- Closes the top of an electrical cabinet and completes the frame round its door.
- Datum: upper front left corner; depths run back, heights down.
- The cabinet's walls are 1.5 mm sheet and form a plan of 562 × 233 mm. At the front they turn in by 22 mm on each side, and end in seal strips 12 mm wide, 21.5 mm behind the front.
- The door opening starts 22 mm down. Its foam seal, 10 mm wide, must run on across the top in the same plane as at the sides.
- A warning beacon of 0.25 kg stands 500 mm from the left and 183 mm back, on two M5 screws 50 mm apart, with a cable through its middle.
- Oil mist and drips from above.
- 100 a year.

Drips from above ask for a closed lid, and the door's seal asks for a frame. One piece of 1.5 mm DC01, laser-cut and folded, does both, and it is welded to the walls before powder coating.

The plate covers the full 562 × 233 mm, so the walls end under it. Its front edge is folded down by 22 mm, back by 21.5 mm and down again by 12 mm. That brings the last strip into one plane with the strips at the sides, and the 10 mm seal can run round without a step. The three bends also stiffen the front edge above the door.

The folded part is 517 mm wide, 0.5 mm short of the side returns at each end. The seal strip is cut back further at both ends, where the side strips take over.

The bends need relief at their ends, and the top needs play between the side returns, so folding alone leaves the front corners open. At each end of the fold a slot of 1.5 × 4.5 mm goes through the lid. Below it, the 0.5 mm gap beside the side return, a gap of 2 × 12 mm in front of the side strip and one of 0.5 × 12 mm between the side strip and the top's own strip lead past the seal into the cabinet. All of these are filled with weld when the top is joined to the walls, and ground flush before coating, so that drips stay out and the seal lies flat. The 2 mm gap is wider than the sheet is thick, so a piece of 2 mm filler rod is laid in it first, to keep its edges from burning away.

For the beacon there are two 5.5 mm holes and a 12 mm hole for its cable.

The part in CadQuery (millimetres):

```python
"""Cabinet top."""

import cadquery as cq

CLEAR = {4: 4.5, 5: 5.5, 6: 6.6, 8: 9, 10: 11, 12: 13.5, 16: 17.5}  # ISO 273
SHEET = 1.5
CAB_W = 562
CAB_D = 233
CAB_LIP = 22
CAB_JAMB = 21.5
CAB_FLANGE = 12
BEACON = (500, 183)

# A plate at z = 0 with its front edge folded to z = lip, and on into a flange for the door's seal.
lip = -CAB_LIP
inner = SHEET
outer = 2 * SHEET

plate = (
    cq.Workplane("XY")
    .box(CAB_W, CAB_D, SHEET, centered=False)
    .translate((0, 0, -SHEET))
    .edges("|Z")
    .fillet(2 * SHEET)
)
# Its ends are bend reliefs, filled with weld once the top is on the walls
notch = (
    cq.Workplane("XY")
    .box(CAB_W - 2 * CAB_LIP + 2, 3 * SHEET, 2 * SHEET, centered=(True, False, True))
    .translate((CAB_W / 2, 0, 0))
)

# Sheet bent with an inner radius of one thickness
fold = (
    cq.Workplane("YZ", origin=(CAB_LIP + 0.5, 0, 0))
    .moveTo(20, 0)
    .lineTo(outer, 0)
    .tangentArcPoint((0, -outer), relative=False)
    .lineTo(0, lip + outer)
    .tangentArcPoint((outer, lip), relative=False)
    .lineTo(CAB_JAMB - inner, lip)
    .tangentArcPoint((CAB_JAMB, lip - inner), relative=False)
    .lineTo(CAB_JAMB, lip - CAB_FLANGE)
    .lineTo(CAB_JAMB + SHEET, lip - CAB_FLANGE)
    .lineTo(CAB_JAMB + SHEET, lip - inner)
    .tangentArcPoint((CAB_JAMB - inner, lip + SHEET), relative=False)
    .lineTo(outer, lip + SHEET)
    .tangentArcPoint((SHEET, lip + outer), relative=False)
    .lineTo(SHEET, -outer)
    .tangentArcPoint((outer, -SHEET), relative=False)
    .lineTo(20, -SHEET)
    .close()
    .extrude(CAB_W - 2 * CAB_LIP - 1)
)

# Bend reliefs beside the seal strip, filled with weld too
corners = (
    cq.Workplane("XY", origin=(0, CAB_JAMB - 2, lip))
    .pushPoints([(CAB_LIP, 0), (CAB_W - CAB_LIP, 0)])
    .box(2 * CAB_FLANGE + 1, CAB_JAMB + 2, 2 * CAB_FLANGE, centered=(True, False, True))
)

holes = (
    cq.Workplane("XY", origin=(*BEACON, -SHEET))
    .pushPoints([(-25, 0), (25, 0)])
    .circle(CLEAR[5] / 2)
    .extrude(2 * SHEET)
    .moveTo(0, 0)
    .circle(12 / 2)
    .extrude(2 * SHEET)
)

result = plate.cut(notch).union(fold).cut(corners).cut(holes)
```
